The head of a delivery robot begins with a ring on the cabinet's roof, a 3 mm plate of 403 x 453 mm with 59.5 mm corners, and 1,000 are made a year. From the roof's top and centre it is held by M4 screws 187 mm to each side, 60 ahead and behind, clears 10 mm pin heads 184 to each side and 188 ahead, surrounds the 19.4 mm barrel of a camera that stands on the roof, in the middle of the front at 13.5 mm height, and holds a 12 mm light sensor 27 to the right, seen from the front, at 26.5 and a 10 mm sensor in the middle of each side at 10.5. A light ring stands on it, its foot 13.9 to 16.5 mm outside the plate's edge, at 19.5 mm height, rising to 35.5 over the front, with a 6 mm LED strip and its lead inside.

One black ABS moulding makes the ring, so the dark sensors hardly show against it.

A 2 mm flange lies on the roof, with ears for the four screws and round cut-outs of 11.2 mm for the pin heads. Outside it, a skirt drops 3 mm and hides the plate's edge. The wall then flares outward to 15 mm beyond the plate, where a ledge carries the light ring.

Inside that ledge a thin lip rises 6.5 mm, just enough for the 6 mm strip, which is stuck round it and faces the light ring. A 4 mm notch lets the lead through.

Towards the front the upper edge climbs 16 mm through both corners. That gives the front wall the height for the camera and for the light sensor above it.

Both front holes point straight ahead, so side cores form them. The two side holes are drilled in a jig, which keeps the mould simpler.

CAD program (build123d, mm):

```python
"""Brow. Heights count from the floor: the roof's top is at HEAD_Z, 894.5. The front faces -y. Offsets count from the cabinet's outline, 8.5 outside the roof's edge."""

import math
from build123d import *

HALF_W, HALF_D = 210, 235
CORNER_R, SIDE_R = 68, 2500
CORNER_Y = HALF_D - CORNER_R
SIDE_TURN = math.asin(CORNER_Y / (SIDE_R - CORNER_R))  # where a side runs into its corner
CORNER_X = HALF_W - SIDE_R + (SIDE_R - CORNER_R) * math.cos(SIDE_TURN)
WALL = 3  # depth of the cuts through the flange
CLEAR = {2: 2.4, 3: 3.4, 4: 4.5, 5: 5.5, 6: 6.6, 8: 9}  # clearance holes by screw size
TIER_Z = (277, 604)
PLATE_T = 3
ROOF_Z = 287.5  # this and ROOF_TOP count from the tier's lower edge, at TIER_Z
ROOF_TOP = ROOF_Z + PLATE_T
HINGE_X = 184
HINGE_Y = -188
TOP_PIN = (10, 2, 12)
HEAD_Z = TIER_Z[1] + ROOF_TOP
VISOR = 16
BROW_PROFILE = [(-5, 891.5, 0), (4.5, 905, 0.3), (6.45, 912, 1), (6.5, 914, 1), (3.5, 914, 1), (3.4, 920.5, 1), (1.8, 920.5, 1), (1.4, 905.8, 0.3), (-5.2, 896.5, 0), (-14, 896.5, 0), (-14.1, 894.5, 0), (-8, 894.5, 0), (-7.9, 891.5, 0)]
LED_W = 6
LED_NOTCH = (-64, 4)
BROW_SCREWS, BROW_FOOT = (187, 60), 2
BROW_EYE_Z, BROW_EYE_D, LUX_X, LUX_Z, LUX_D = 908, 20, 27, 921, 12
SIDE_EYE_Z, SIDE_EYE_D, SIDE_EYE_OUT, SIDE_EYE_L = 905, 10, 4, 16  # a round sensor in the middle of each side


def pair(x, y):
    return [(x, y), (-x, y)]


def quad(x, y):
    return [*pair(x, -y), *pair(x, y)]


def side_x(y, offset=0):
    """How far out the crowned side stands at y."""
    return HALF_W - SIDE_R + math.sqrt((SIDE_R + offset) ** 2 - y**2)


HINGE = (HINGE_X, HINGE_Y)


def outline(offset, z=0.0, lift=0.0):
    """The plan, grown by offset, at height z. With lift, the front rises by that share of the visor through both front corners."""
    r, rise = CORNER_R + offset, lift * VISOR

    def corner(sx, sy, share):
        turn = SIDE_TURN + share * (math.pi / 2 - SIDE_TURN)
        return Vector(sx * (CORNER_X + r * math.cos(turn)), sy * (CORNER_Y + r * math.sin(turn)), z + (sy < 0) * rise * share**2 * (3 - 2 * share))

    def bend(sx, sy, shares):
        points = [corner(sx, sy, s) for s in shares]
        if sy > 0 or not rise:
            return Edge.make_three_point_arc(points[0], points[len(points) // 2], points[-1])
        ways = [(corner(sx, sy, s + 1e-6) - corner(sx, sy, s - 1e-6)) * (shares[-1] - shares[0]) for s in (shares[0], shares[-1])]
        return Edge.make_spline(points, [w.normalized() for w in ways])

    shares, edges = [k / 12 for k in range(13)], []
    for s in (1, -1):
        edges.append(Edge.make_three_point_arc(corner(s, -s, 0), (s * (HALF_W + offset), 0, z), corner(s, s, 0)))
        edges += [bend(s, s, shares), Edge.make_line(corner(s, s, 1), corner(-s, s, 1)), bend(-s, s, shares[::-1])]
    return Wire(edges)


def ring(profile):
    """A closed section carried all round the plan."""
    wires = [outline(*row) for row in profile]
    faces = [face for a, b in zip(wires, wires[1:] + wires[:1]) for face in Shell.make_loft([a, b], ruled=True).faces()]
    return Solid(Shell(faces)).fix()


SIDE_EYES = [Plane((s * (HALF_W + SIDE_EYE_OUT), 0, SIDE_EYE_Z), z_dir=(s, 0, 0)) for s in (1, -1)]


def brow_ports(reach):
    """The side cores for the camera and the light sensor."""
    return [Solid.make_cylinder(d / 2, reach + 12, Plane((x, 6 - HALF_D, z), z_dir=(0, -1, 0))) for x, z, d in ((0, BROW_EYE_Z, BROW_EYE_D), (LUX_X, LUX_Z, LUX_D))]


def moulded_brow():
    body = ring(BROW_PROFILE)
    with BuildPart() as brow:
        add(body)
        with BuildSketch(Plane.XY.offset(HEAD_Z)):  # ears that lie on the roof
            with Locations(*quad(BROW_SCREWS[0] + 4, BROW_SCREWS[1])):
                SlotOverall(22, 14)
        extrude(amount=BROW_FOOT)
        with BuildSketch(Plane.XY.offset(HEAD_Z)):
            with Locations(*quad(*BROW_SCREWS)):
                Circle(CLEAR[4] / 2)
            with Locations(*pair(*HINGE)):  # room for the top pins' heads
                Circle(TOP_PIN[0] / 2 + 0.6)
        extrude(amount=WALL, mode=Mode.SUBTRACT)
        with Locations((side_x(LED_NOTCH[0], 2.5), LED_NOTCH[0], BROW_PROFILE[5][1])):
            Box(6, LED_NOTCH[1], LED_W, mode=Mode.SUBTRACT)
        add(brow_ports(2), mode=Mode.SUBTRACT)
    return brow.part


blank = moulded_brow()
with BuildPart() as brow:
    add(blank)
    with Locations(*SIDE_EYES):
        Cylinder(SIDE_EYE_D / 2, SIDE_EYE_L, mode=Mode.SUBTRACT)

result = brow.part
```
